The arm's flange drive passes through the middle of another hollow shaft and turns a right angle at the wrist. This shaft makes that turn.

Zero is the point where the two gear axes cross, and distances run back along this shaft. The gear it meets is a mitre of 15 teeth, module 3, pressure angle 25 degrees, face 8.5 mm. A 6805 bearing (25 bore) sits at 35 to 42 mm and a 6804 (20 bore) at 200 to 207, held by a shaft circlip. A 0.5 mm shim goes in front of the first. Between them the hollow shaft's bore is 25 mm.

At the back a tube brings the drive in a socket: spline module 0.8, 19 teeth, pressure angle 20 degrees, at 225.5 to 245.5 mm, with its floor at 253.5. The socket's plain mouth is 17.5 mm wide and starts at 215.5 mm; inside the spline's teeth the bore is 14 mm, with a 0.5 mm lead-in. On assembly the tube may hang 3 mm off centre, out of sight. Peak torque is 26 N m at 2,500 rpm, in grease. 4,000 a year.

Gear, shaft and spline are one piece, because a 25 mm bore leaves no room for a key or a joint. The mitre has 15 teeth, like its mate. Behind it a 29 mm shoulder at 34.5 mm takes the shim, which sets the gear's depth of mesh.

The shank is 23 mm between the bearings and clears the bore by 1 mm. Its seats step down from 25 to 20 mm, so both bearings go on from the back, and a groove behind the second takes the circlip.

The spline begins at 227 mm, after a neck of 13.1 mm where the hob runs out. That neck is the weakest place: 26 N m gives 59 MPa in shear. The end is a cone down to 7 mm, which finds the socket when the tube hangs low.

It is turned on a centre from 16MnCr5. The mitre is milled and the spline hobbed, then it is case-hardened and the seats are ground.

The part in build123d (millimetres):

```python
"""J6 pinion shaft."""

import math
from collections import namedtuple
from build123d import *

ORIGIN = (0, 0, 0)
FRONT = (1, 0, 0)
LEFT = (0, 1, 0)
UP = (0, 0, 1)
LEAD = 0.5
RAMP_ANGLE = 30
EDGE_BREAK = 0.4  # on the cut edges that a hand meets, where a piece is too large to tumble
LIGHT_PRESS = 0.012
SHIM = 0.5  # as drawn; it is picked at assembly, to take up end float or to set a mitre gear's cone
BACKLASH, SPLINE_PLAY = 0.08, 0.03  # off each gear's teeth, and off a spline's
CUTTER_RADIUS = 10
Flat = namedtuple("Flat", "name at out length width high clear", defaults=(False,))
Groove = namedtuple("Groove", "name at out d width bore")
Rim = namedtuple("Rim", "name at out d arc", defaults=((0, 360),))
Turned = namedtuple("Turned", "outside inside", defaults=((),))
Teeth = namedtuple("Teeth", "module count start end thinned", defaults=(BACKLASH,))
Mitre = namedtuple("Mitre", "module count face")


def polar(radius, angle):
    return radius * math.cos(math.radians(angle)), radius * math.sin(math.radians(angle))


def on(origin, out):
    """The plane at origin that looks along out."""
    return Plane(origin, x_dir=LEFT if out[0] else FRONT, z_dir=out)


def at(origin, out=UP, turn=0):
    return on(origin, out).location * Rot(0, 0, turn)


def evenly(count, first=0):
    return tuple(first + 360 * k / count for k in range(count))


def steps(start, *lands):
    """(radius, z) along lands of (diameter, z at its end)."""
    points = []
    for diameter, end in lands:
        points += [(diameter / 2, start), (diameter / 2, end)]
        start = end
    return tuple(points)


def tip(teeth):
    return teeth.module * (teeth.count + 2)


SPLINE = {"J4": (1, 53), "J4 nose": (1, 50), "J5": (1, 33), "J6": (0.8, 19)}
HOB_ROOM = 12


def spline(axis, start, end):
    return Teeth(*SPLINE[axis], start, end, SPLINE_PLAY)


def neck_d(teeth):
    return teeth.module * (teeth.count - 2.6)


def splined_stub(teeth):
    """The neck in which the hob runs out, the teeth, and a cone that finds the J6 tube up to 4 off centre."""
    return (*steps(teeth.start - HOB_ROOM, (neck_d(teeth), teeth.start), (tip(teeth), teeth.end - 4)), (3.5, teeth.end + 6))


SMALL_MITRE = Mitre(3, 15, 8.5)
MITRE_PRESSURE, MITRE_TIP, MITRE_FLANK, MITRE_ROOT, MITRE_RIM = 25, 2.4, -2.3, -3.3, -4.5


def cone_distance(mitre):
    return mitre.module * mitre.count / math.sqrt(2)


def mitre_point(mitre, toe, height):
    """(radius, z) at that height above the pitch cone, on the heel or the toe; the apex is the origin."""
    length = cone_distance(mitre)
    shrink = (1 - toe * mitre.face / length) / math.sqrt(2)
    return shrink * (length + height), shrink * (length - height)


def mitre_head(mitre):
    """The blank's outside; it starts at the level of the toe's tips."""
    return tuple(mitre_point(mitre, toe, height) for toe, height in ((1, MITRE_TIP), (0, MITRE_TIP), (0, MITRE_RIM)))


def dished(mitre, *lands):
    """The hollow in front of the toe, and the bore that follows it."""
    rim, floor = mitre_point(mitre, 1, MITRE_TIP), mitre_point(mitre, 1, MITRE_RIM)
    return ((rim[0] - LEAD, rim[1]), floor, *(steps(floor[1], *lands) or [(0, floor[1])]))


PINION_SPLINE = {"J5": spline("J5", 222, 250), "J6": spline("J6", 227, 243)}
J6_PINION_SHAFT = Turned((*mitre_head(SMALL_MITRE), *steps(mitre_head(SMALL_MITRE)[-1][1], (29, 35 - SHIM), (25 + LIGHT_PRESS, 42), (23, 200), (20 + LIGHT_PRESS, 207),
                                                           (19, 208.3), (19.9, 215)), *splined_stub(PINION_SPLINE["J6"])), dished(SMALL_MITRE))


def closed(corners):
    """The face inside corners that are one point, or the three points of an arc."""
    edges = []
    for here, after in zip(corners, (*corners[1:], corners[0])):
        if len(here) == 3:
            edges.append(Edge.make_three_point_arc(*here))
        edges.append(Edge.make_line(here[-1], after[0]))
    return Face(Wire(edges))


def outline(points):
    """The face inside points of (x, y) or (x, y, corner radius); a face is taken as it is."""
    if isinstance(points, Face):
        return points
    corners = []
    for before, here, after in zip((points[-1], *points[:-1]), points, (*points[1:], points[0])):
        corner, radius = Vector(here[:2]), here[2] if len(here) > 2 else 0
        back, ahead = (Vector(before[:2]) - corner).normalized(), (Vector(after[:2]) - corner).normalized()
        half = math.radians(back.get_angle(ahead)) / 2
        if radius:
            crown = corner + (back + ahead).normalized() * radius * (1 / math.sin(half) - 1)
            corners.append((corner + back * radius / math.tan(half), crown, corner + ahead * radius / math.tan(half)))
        else:
            corners.append((corner,))
    face = closed(corners)
    return face if face.normal_at().Z > 0 else outline(points[::-1])


def oblong(x0, x1, y0, y1, radius):
    return (x0, y0, radius), (x1, y0, radius), (x1, y1, radius), (x0, y1, radius)


def spun(points, origin=ORIGIN, axis=UP):
    """Points of (radius, z) revolved about an axis."""
    return on(origin, axis) * Solid.revolve(Plane.XZ * outline(points), 360, Axis.Z)


def rod(diameter, start, end, origin=ORIGIN, axis=UP):
    return Solid.make_cylinder(diameter / 2, end - start, on(origin, axis).offset(start))


def prism(points, start, end, plane=Plane.XY):
    return Solid.extrude(plane.offset(start) * outline(points), plane.z_dir * (end - start))


def cutter(cut):
    """The room that one machined feature takes."""
    if isinstance(cut, Flat):
        return prism(oblong(-cut.length / 2, cut.length / 2, -cut.width / 2, cut.width / 2, CUTTER_RADIUS), 0, cut.high, on(cut.at, cut.out))
    if isinstance(cut, Groove):
        return rod(cut.d, 0, cut.width, cut.at, cut.out)
    if isinstance(cut, Rim):
        corner = outline([(cut.d / 2 + x * EDGE_BREAK, z * EDGE_BREAK) for x, z in ((-2, 1), (2, -3), (2, 1))])
        return at(cut.at, cut.out, cut.arc[0]) * Solid.revolve(Plane.XZ * corner, cut.arc[1] - cut.arc[0], Axis.Z)
    inner, outer, top = cut.island / 2, cut.d / 2, cut.high
    mouth = [(outer, top), (inner, top)]
    long, wide = (cut.ramp, cut.ramp * math.tan(math.radians(RAMP_ANGLE))) if cut.ramp else (LEAD, LEAD)
    if cut.fit and cut.island:
        mouth[1:] = [(inner - wide, top), (inner, top - long)]
    elif cut.fit:
        mouth[:1] = [(outer, top - long), (outer + wide, top)]
    return spun(((inner, 0), (outer, 0), *mouth), cut.at, cut.out)


def drills(holes):
    """The room that a set of holes takes; threads are plain, at their major diameter."""
    lands = [(holes.d, -holes.thread), (holes.tap, 0)] if holes.tap else [(holes.d, 0)]
    *wall, (radius, _) = steps(-holes.depth, *lands)
    mouth = [(radius, radius - holes.countersink / 2), (holes.countersink / 2, 0)] if holes.countersink else [(radius, 0)]
    return [spun(((0, -holes.depth), *wall, *mouth, (0, 0)), point, holes.out) for point in holes.points]


def machine(cuts=(), holes=None):
    """Takes the cuts and holes off the part that is being built."""
    if cuts:
        add([cutter(cut) for cut in cuts], mode=Mode.SUBTRACT)
    if holes:
        add([drill for pattern in holes.values() for drill in drills(pattern)], mode=Mode.SUBTRACT)


def section_of(shape):
    """The closed (radius, z) section of a turned shape, its square outer corners chamfered."""
    inside = shape.inside or ((0, shape.outside[0][1]),)
    if inside[-1][1] < shape.outside[-1][1]:
        inside = (*inside, (0, shape.outside[-1][1]))
    corners, points = [Vector(p) for p in (*shape.outside, *inside[::-1])], []
    for before, here, after in zip((corners[-1], *corners[:-1]), corners, (*corners[1:], corners[0])):
        back, ahead = before - here, after - here
        if here.X > 0 and abs(back.dot(ahead)) < 1e-6 and ahead.cross(back).Z > 0 and min(back.length, ahead.length) > 1.6:
            points += [here + back.normalized() * LEAD, here + ahead.normalized() * LEAD]
        else:
            points.append(here)
    return [(p.X, p.Y) for p in points]


def half_tooth(radius, module, count, pressure, backlash):
    """Half the angle that an involute tooth spans at a radius."""
    pitch, angle = module * count / 2, math.radians(pressure)
    roll = math.acos(min(pitch * math.cos(angle) / radius, 1))
    return math.degrees((math.pi * module / 2 - backlash) / (2 * pitch) + math.tan(angle) - angle - math.tan(roll) + roll)


def toothed(teeth):
    """The face of a spur gear with a tooth on +x."""
    pitch = teeth.module * teeth.count / 2
    root = pitch - 1.25 * teeth.module
    radii = (max(pitch * math.cos(math.radians(20)), pitch - 0.9 * teeth.module), pitch, pitch + teeth.module + 0.05)
    halves = [half_tooth(r, teeth.module, teeth.count, 20, teeth.thinned) for r in radii]
    foot = halves[0] + math.degrees(0.16 * teeth.module / root)
    edges = []
    for angle in evenly(teeth.count):
        rising, falling = ([polar(r, angle + side * h) for r, h in zip(radii, halves)] for side in (-1, 1))
        edges += [Edge.make_line(polar(root, angle - foot), rising[0]), Edge.make_three_point_arc(*rising), Edge.make_line(rising[2], falling[2]),
                  Edge.make_three_point_arc(*falling[::-1]), Edge.make_line(falling[0], polar(root, angle + foot)),
                  Edge.make_line(polar(root, angle + foot), polar(root, angle + 360 / teeth.count - foot))]
    return Face(Wire(edges))


def tooth_gaps(teeth):
    rim = Face(Wire.make_circle(tip(teeth) / 2 + 1), [toothed(teeth).outer_wire()])
    return Solid.extrude(Pos(0, 0, teeth.start) * rim, (0, 0, teeth.end - teeth.start))


def mitre_gap(mitre, shrink=1.0):
    """Flank, top, flank and root of the gap on +x, on the back cone or shrunk toward the apex."""
    length, virtual = cone_distance(mitre), mitre.count * math.sqrt(2)
    back = Plane(Vector(1, 0, 1).normalized() * length, x_dir=(1, 0, -1), z_dir=(1, 0, 1))
    flank = [polar(length + h, 180 / virtual - half_tooth(length + h, mitre.module, virtual, MITRE_PRESSURE, BACKLASH)) for h in (MITRE_FLANK, 0, 3)]
    left, right = ([back.from_local_coords((x - length, side * y)) * shrink for x, y in flank] for side in (1, -1))
    root = back.from_local_coords((MITRE_ROOT, 0)) * shrink
    return [Edge.make_three_point_arc(*left), Edge.make_line(left[2], right[2]), Edge.make_three_point_arc(*right[::-1]),
            Edge.make_three_point_arc(right[0], root, left[0])]


def mitre_gaps(mitre):
    gap = Solid.make_loft([Wire(mitre_gap(mitre, shrink)) for shrink in (0.95 - mitre.face / cone_distance(mitre), 1.05)], ruled=True)
    return [Rot(0, 0, angle) * gap for angle in evenly(mitre.count)]


shape = J6_PINION_SHAFT
teeth = [PINION_SPLINE["J6"]]
keyway = None
less = mitre_gaps(SMALL_MITRE)
cuts = ()
holes = None

with BuildPart() as piece:
    revolve(Plane.XZ * outline(section_of(shape)), Axis.Z)
    for gear in teeth:
        add(tooth_gaps(gear), mode=Mode.SUBTRACT)
    if keyway:
        with BuildSketch(Plane.XY.offset(keyway.start)):
            Rectangle(keyway.reach, keyway.width, align=(Align.MIN, Align.CENTER))
        extrude(amount=keyway.end - keyway.start, mode=Mode.SUBTRACT)
    if less:
        add(list(less), mode=Mode.SUBTRACT)
    machine(cuts, holes)

result = piece.part
```
